Four leads, two of 5 mm and two of 4, run along the axis of a robot's forearm joint, inside a hollow drive shaft that spins at up to 3,000 rpm. A liner must keep them off it. Taking the shaft's rear end as zero, its bore is 24 mm up to 270 mm; a ball bearing of 20 x 27 x 4 mm sits in its rear mouth, and at the front a hub with a 20.1 mm bore from 331 to 348.5 mm turns with the forearm. Both must hold the liner, which turns with the hub, at up to 355° a second. It is needed 400 times a year.

The bearing and the hub ask for a tube of about 20 mm, which leaves 2 mm all round inside the spinning shaft. I take drawn steel tube, 20 x 1.5 mm, sawn to 349.5 mm. It spans over 300 mm between its two supports, and steel keeps it straight with a thin wall. The 17 mm bore then holds the four leads with room to twist.

Only the rear end is ground, to 19.9 mm over 8 mm. Drawn tube is not round or true enough for a bearing, and the 0.1 mm of play leaves room for the retaining compound that bonds it. The front end stays as drawn, since the hub's bore has the same play.

The tube starts 1 mm behind the shaft's end and finishes flush with the hub's front. Both ends are left plain, so that a bush can line each and keep its edge off the leads.

CAD program (CadQuery, mm):

```python
"""J4 cable tube. z = 0 is its rear end, 1 mm behind the shaft's rear end, and +z points to the hub."""

import cadquery as cq

J4_TUBE_D = 20
J4_TUBE_WALL = 1.5
J4_TUBE_X0 = -91
J4_TUBE_JOURNAL = (19.9, 8)
HUB_PILOT_L = 3.5
NECK_X = 255

J4_TUBE_L = NECK_X + HUB_PILOT_L - J4_TUBE_X0
J4_TUBE_BORE = J4_TUBE_D - 2 * J4_TUBE_WALL

result = (
    cq.Workplane("XY")
    .circle(J4_TUBE_JOURNAL[0] / 2)
    .circle(J4_TUBE_BORE / 2)
    .extrude(J4_TUBE_JOURNAL[1])
    .union(
        cq.Workplane("XY", origin=(0, 0, J4_TUBE_JOURNAL[1]))
        .circle(J4_TUBE_D / 2)
        .circle(J4_TUBE_BORE / 2)
        .extrude(J4_TUBE_L - J4_TUBE_JOURNAL[1])
    )
)
```
